Goods in a delivery robot ride in this bay, which guests see and staff wipe clean. Datum: the shelf's upper face on the robot's middle line; x forward from the body's middle, in mm. The bay opens to the rear.

- Lies on the shelf between flanges at y ±148.
- The shelf's rear flange, x -204 to -202, has 6.6 holes at y ±90, 12 below the datum. Its front flange, inner face x 164, has screw holes at y ±90, 17 up.
- Holds a level tray, 342 x 272 x 19, with 10 kg.
- Moving doors reach 30 inside the cabinet's outline, whose rear is at x -245; between x -170 and -160 they stay outside y ±173.5. Fingers must not reach the drives beside the mouth. Fixed tracks, y ±181 to ±185, run forward from x -160.
- A lamp board with screws 48 apart, 233 up, faces in from x 164. Its six LEDs are 12 apart, 6 lower. A hand sensor looks down through the roof at x -194; its eye is 8 wide, and its M3 screws are at y ±13.
- Spills must be held. A lip, x -203 to -197 and 20 high, is bonded to the bay's floor and sides across the mouth.
- 6,000 a year.

A bay that holds spills wants no seams, so it is one ABS moulding with 3 mm walls, drawn out through the mouth. The mouth is 287 mm wide and 261 high. A lip in the moulding would catch the core, so a separate one is bonded across the mouth and makes the bay a tub 20 mm deep.

Deep walls need draft, yet the tray must lie level. I tilt the mould's axis by the draft of 0.75°. The floor comes out level, and the roof takes both shares and falls 1.5° toward the back. At the back the bay is still 277 mm wide, enough for the 272 mm tray.

The mouth ends in a curved frame 32 mm inside the cabinet's outline, 2 mm clear of the doors. Only its top is straight, 41 mm inside, so that drips from above fall past it. Its edges turn outward at both sides to y ±171.5, 9.5 mm short of the tracks, to keep fingers from the drives.

Two pins behind the frame enter the shelf's rear holes and hold the mouth down, so screws are needed only at the back. There, two bosses take the shelf's screws and two smaller ones the lamp board, with a 7 mm hole for each LED. The hand sensor's three holes in the roof lie across the draw, so they are drilled after moulding.

The model, in CadQuery:

```python
"""Liner. z = 0 is the bay's floor, 3 above the shelf's upper face."""

import math
import cadquery as cq

LENGTH, WIDTH = 490, 416
BOW, CORNER = 1750, 75  # radii of the four sides and the four corners
BOW_SHIFT = 18  # each half of a side has its centre this far past the middle, for draft
WALL = 3
SMALL_ROOT_R = 1
FAR = 300  # clear of the outline, for cutters
BAY_W, BAY_H, BAY_BACK, BAY_R, BAY_DRAFT = 287, 261, 152, 18, 0.75
FASCIA_IN, FASCIA_RIM, FASCIA_SKIRT, FASCIA_EDGE, FASCIA_HALF = 32, 4.5, 21, -165, 171.5
BAY_PIN_D, BAY_PIN_Z = 5.5, -15  # pins behind the skirt hold the liner's mouth down on its shelf
BAY_BOSS_L, BAY_BOSS_Y, BAY_BOSS_Z, BAY_LAMP_Z = 9, 90, 14, 230
ROOF_X = -204  # the roof stops 9 short of the frame's rearmost point, so drips from above fall past it
BAY_EYE_X = -194
BAY_EYE = 8
SPRUE_D, SPRUE_L = 5, 11
SHEET_T = 2
SHELF_REAR = -204
LAMP_HOLES = 48
LEDS = [(x, -6) for x in range(-30, 31, 12)]
SIDES = (1, -1)
CLEAR = {3: 3.4, 4: 4.5, 5: 5.5, 6: 6.6}  # clearance holes


def tan(degrees):
    return math.tan(math.radians(degrees))


def side_y(x, inset=0):
    """Half width of the outline at x."""
    return WIDTH / 2 - BOW + math.sqrt((BOW - inset) ** 2 - (abs(x) + BOW_SHIFT) ** 2)


def end_x(y, inset=0):
    """Half length of the outline at y."""
    return LENGTH / 2 - BOW + math.sqrt((BOW - inset) ** 2 - y * y)


def corner_centre():
    x = y = 0
    for _ in range(10):
        x, y = end_x(y, CORNER), side_y(x, CORNER)
    return cq.Vector(x, y, 0)


def column(inset, z0, z1):
    """The outline, extruded: four bowed sides and four corner arcs."""
    centre, r = corner_centre(), CORNER - inset
    a = centre + (centre - cq.Vector(LENGTH / 2 - BOW, 0, 0)).normalized() * r
    b = centre + (centre - cq.Vector(-BOW_SHIFT, WIDTH / 2 - BOW, 0)).normalized() * r
    m = centre + (a + b - centre * 2).normalized() * r
    middle, quarter = side_y(0, inset), side_y(b.x / 2, inset)
    return (
        cq.Workplane("XY", origin=(0, 0, z0))
        .moveTo(0, middle)
        .threePointArc((b.x / 2, quarter), (b.x, b.y))
        .threePointArc((m.x, m.y), (a.x, a.y))
        .threePointArc((end_x(0, inset), 0), (a.x, -a.y))
        .threePointArc((m.x, -m.y), (b.x, -b.y))
        .threePointArc((b.x / 2, -quarter), (0, -middle))
        .mirrorY()
        .extrude(z1 - z0)
    )


def ring(outer, inner, z0, z1):
    return column(outer, z0, z1).cut(column(inner, z0 - 1, z1 + 1))


def block(x0=-FAR, x1=FAR, y0=-FAR, y1=FAR, z0=-1100, z1=1100):
    return cq.Workplane("XY", origin=(x0, y0, z0)).box(x1 - x0, y1 - y0, z1 - z0, centered=False)


def peg(at, way, d, length, draft=0):
    """A round pin from at along way; with draft it widens as it goes."""
    at, way = cq.Vector(*at), cq.Vector(*way)
    if draft:
        return cq.Solid.makeCone(d / 2, d / 2 + length * tan(draft), length, at, way)
    return cq.Solid.makeCylinder(d / 2, length, at, way)


def inside_corners(piece):
    """The edges at which two faces of the piece meet in a hollow of 20 degrees or more."""
    solid = piece.solids().val()

    def hollow(rim):
        middle = rim.positionAt(0.5)
        faces = rim.ancestors(solid, "Face").Faces()
        a, b = faces[0].normalAt(middle), faces[-1].normalAt(middle)
        return math.degrees(a.getAngle(b)) > 20 and solid.isInside(middle + (a - b) * (1 / 20))

    return [rim for rim in solid.Edges() if hollow(rim)]


def bay(grow=0):
    """The room of one bay, its floor level at z = 0; it narrows toward its back for the mould."""
    mouth = -LENGTH / 2
    sections = []
    for x in (mouth, BAY_BACK + grow):
        lean = (x - mouth - FASCIA_IN) * tan(BAY_DRAFT)
        section = (
            cq.Sketch()
            .rect(BAY_W + 2 * (grow - lean), BAY_H + 2 * (grow - lean))
            .vertices()
            .fillet(BAY_R + grow)
            .reset()
        )
        sections.append(section.moved(cq.Location(cq.Vector(0, BAY_H / 2 - lean, x))))
    return (
        cq.Workplane("YZ")
        .placeSketch(*sections)
        .loft(ruled=True)
        .faces(">X")
        .edges()
        .fillet(6 + grow)
    )


ROOF_FALL = 2 * BAY_DRAFT
BAY_EYE_AT = (BAY_EYE_X, 0, BAY_H + WALL - (BAY_EYE_X + LENGTH / 2 - FASCIA_IN) * tan(ROOF_FALL))  # on the liner's roof
BAY_EYE_SCREWS = [(0, side * 13) for side in SIDES]
roof_holes = (
    cq.Workplane("XY", origin=BAY_EYE_AT)
    .transformed(rotate=(0, ROOF_FALL, 0))
    .circle((BAY_EYE + 0.5) / 2)
    .pushPoints(BAY_EYE_SCREWS)
    .circle(CLEAR[3] / 2)
    .extrude(1.5 * WALL, both=True)
)

back = BAY_BACK + WALL
returns = block(FASCIA_EDGE - WALL, FASCIA_EDGE, -FASCIA_HALF, FASCIA_HALF, -FASCIA_SKIRT, BAY_H + FASCIA_RIM)  # with the tracks, they keep fingers from the door drives
liner = (
    ring(FASCIA_IN, FASCIA_IN + WALL, -FASCIA_SKIRT, BAY_H + FASCIA_RIM)
    .cut(block(x0=FASCIA_EDGE))
    .union(returns.cut(column(FASCIA_IN + 1, -30, BAY_H + 20)))
    .union(bay(WALL).intersect(column(FASCIA_IN + 1, -20, BAY_H + 20)))
    .union(block(ROOF_X, ROOF_X + WALL).intersect(column(FASCIA_IN + 1, BAY_H / 2, BAY_H + FASCIA_RIM)))
    .cut(block(x1=ROOF_X, z0=BAY_H / 2))
    .cut(bay())
)
liner = liner.newObject(inside_corners(liner)).fillet(SMALL_ROOT_R)
liner = liner.cut(roof_holes)

windows = (  # a window for each LED
    cq.Workplane("YZ", origin=(back, 0, 0))
    .pushPoints([(u, BAY_LAMP_Z + v) for u, v in LEDS])
    .circle(3.5)
    .extrude(-2 * WALL)
)
liner = liner.cut(windows)
liner = liner.union(peg((back + SPRUE_L, 0, BAY_H / 2), (-1, 0, 0), SPRUE_D, SPRUE_L + 1, 1))  # what stays of the sprue
for side in SIDES:
    tip = SHELF_REAR + SHEET_T + 4
    liner = liner.union(
        peg((tip, side * BAY_BOSS_Y, BAY_PIN_Z), (-1, 0, 0), BAY_PIN_D, tip + end_x(BAY_BOSS_Y, FASCIA_IN + WALL / 2), 2)
    )
    for y, z, d, pilot in ((BAY_BOSS_Y, BAY_BOSS_Z, 8, 2.8), (LAMP_HOLES / 2, BAY_LAMP_Z, 6, 2.3)):
        at = (back + BAY_BOSS_L, side * y, z)
        liner = liner.union(peg(at, (-1, 0, 0), d, BAY_BOSS_L + 1, 1))
        liner = liner.cut(peg(at, (-1, 0, 0), pilot, BAY_BOSS_L))

result = liner
```
